Design the disc that couples a servo's shaft to a swinging sheet-metal bracket. Zero is the shaft's end face; plus is outwards, in mm.

- Shaft: 25-tooth vee spline, 5.9 over the tips, 5.4 at the root, from -4.1 to -0.4, then a plain Ø5.2 end. Thread M3, 5.5 deep, for an M3 x 6 screw with a Ø5 head.
- Bracket: its leg is 20 wide and 2 thick and lies between -0.5 and 1.5. It has an open slot 8.4 wide to centre on, and takes three M3 x 5 screws on a 14 mm circle, a quarter turn apart.
- Case: stands still at -4.0 and must not be touched by disc or screw tips.

The joint passes 3.43 N m in a stall. Users fit it by hand, in any of four positions. Annual quantity 3,000.

The case leaves 3.5 mm behind the bracket. The disc takes 3.0 of it, one diameter of thread for the M3 screws, whose tips then end flush with its back, 0.5 from the case. The back edge is bevelled by 0.5.

It is turned from 6061-T6, 19 across, so it stays within the leg's width. A hub of Ø8 x 2 fills the slot and ends flush with the leg. Four tapped holes allow the four positions. Three screws share a stall at 3,430 / (3 x 7) = 163 N each.

The spline is broached from the back with 0.02 of play on its flanks, so it pushes on by hand. About 2.45 mm of it bears fully, over 0.225 mm of tooth height: 3,430 / (25 x 2.84 x 0.225 x 2.45) = 88 MPa. It goes 0.1 deeper than the shaft's teeth, so the shaft's end meets the floor first. That floor is 1.5 thick, and the centre screw clamps it to the shaft.

The model, in FreeCAD:

```python
"""Driven horn. z = 0 is the back edge of the rim, in front of the bevel and 3.0 behind the shaft's end face; plus is outwards.

SPLINE_END_Z, SHAFT_END_Z and HORN_Z count from the middle of the servo's case.
"""

import math
import FreeCAD as App
import Part
from FreeCAD import Vector

EDGE = 0.3  # lead-in of the shaft's hole
SMALL_EDGE = 0.15  # chamfer of the front edges of rim and hub
CLEAR = {1.6: 1.8, 2: 2.2, 3: 3.2}  # clearance holes
AXIS = [(0, 0)]
END_PLAY = 0.1
SPLINE_END_Z = 24.9
SHAFT_END_Z = 25.3
SPLINE_TEETH, SPLINE_D, SPLINE_ROOT_D, SPLINE_TIP, SPLINE_GAP = 25, 5.9, 5.4, 0.14, 0.1  # the 25T servo spline: a vee serration, with its lands at tip and root
SPLINE_PLAY, FLANK_PLAY = 0.03, 0.02  # the horn pushes on by hand, and the centre screw clamps it
HORN_D, HORN_T, HORN_Z = 19, 2.5, 22.3  # the driven horn's back and its screws' tips run clear of the case
HUB_D, HUB_H = 8, 2
HORN_BACK = 0.5  # a bevelled back, which gives the threads a length of one diameter
HORN_PILOT_D = 5.45
BOLT_CIRCLE = 14  # of the horn and the bracket's leg: the 25T disc horn's pattern


def serration(flank_play=0.0, tip_play=0.0):
    """The 25T section; with play, the hole that takes it."""
    pitch, root, tip = math.tau / SPLINE_TEETH, SPLINE_ROOT_D / 2, SPLINE_D / 2
    foot, crest = (pitch - (SPLINE_GAP - flank_play) / root) / 2, (SPLINE_TIP + flank_play) / tip / 2
    crest -= (foot - crest) * tip_play / (tip - root)
    corners = ((root, -foot), (tip + tip_play, -crest), (tip + tip_play, crest), (root, foot))
    points = [Vector(r * math.cos(k * pitch + t), r * math.sin(k * pitch + t), 0) for k in range(SPLINE_TEETH) for r, t in corners]
    return Part.Face(Part.makePolygon(points + points[:1]))


def turned(*points):
    """A half section, (diameter, z) point by point, revolved about z."""
    section = [Vector(d / 2, 0, z) for d, z in points]
    face = Part.Face(Part.makePolygon(section + section[:1]))
    return face.revolve(Vector(0, 0, 0), Vector(0, 0, 1), 360)


def bore(places, d, mouth, end, lead=0.0):
    """Solids to cut flat-ended holes from level mouth to level end, with a lead-in."""
    way = math.copysign(1, end - mouth)
    rim = [(d + 2 * lead, mouth), (d, mouth + way * lead)] if lead else [(d, mouth)]
    hole = turned((0, mouth), *rim, (d, end), (0, end))
    return [hole.translated(Vector(x, y, 0)) for x, y in places]


def horn_section():
    top = HORN_T + HUB_H
    return [(HORN_D - 2 * HORN_BACK, -HORN_BACK), (HORN_D, 0), (HORN_D, HORN_T - SMALL_EDGE),
            (HORN_D - 2 * SMALL_EDGE, HORN_T), (HUB_D, HORN_T), (HUB_D, top - SMALL_EDGE), (HUB_D - 2 * SMALL_EDGE, top)]


horn = turned((0, -HORN_BACK), *horn_section(), (0, HORN_T + HUB_H))
horn = horn.cut(bore(AXIS, CLEAR[3], -HORN_BACK, HORN_T + HUB_H))
horn = horn.cut(bore(AXIS, HORN_PILOT_D, -HORN_BACK, SHAFT_END_Z - HORN_Z, EDGE))

spline = serration(FLANK_PLAY, SPLINE_PLAY).translated(Vector(0, 0, -HORN_BACK))
horn = horn.cut(spline.extrude(Vector(0, 0, SPLINE_END_Z - HORN_Z + HORN_BACK + END_PLAY)))

r = BOLT_CIRCLE / 2
horn = horn.cut(bore([(r, 0), (0, r), (-r, 0), (0, -r)], 3, -HORN_BACK, HORN_T + HUB_H))

result = horn.removeSplitter()
Part.show(result)
```
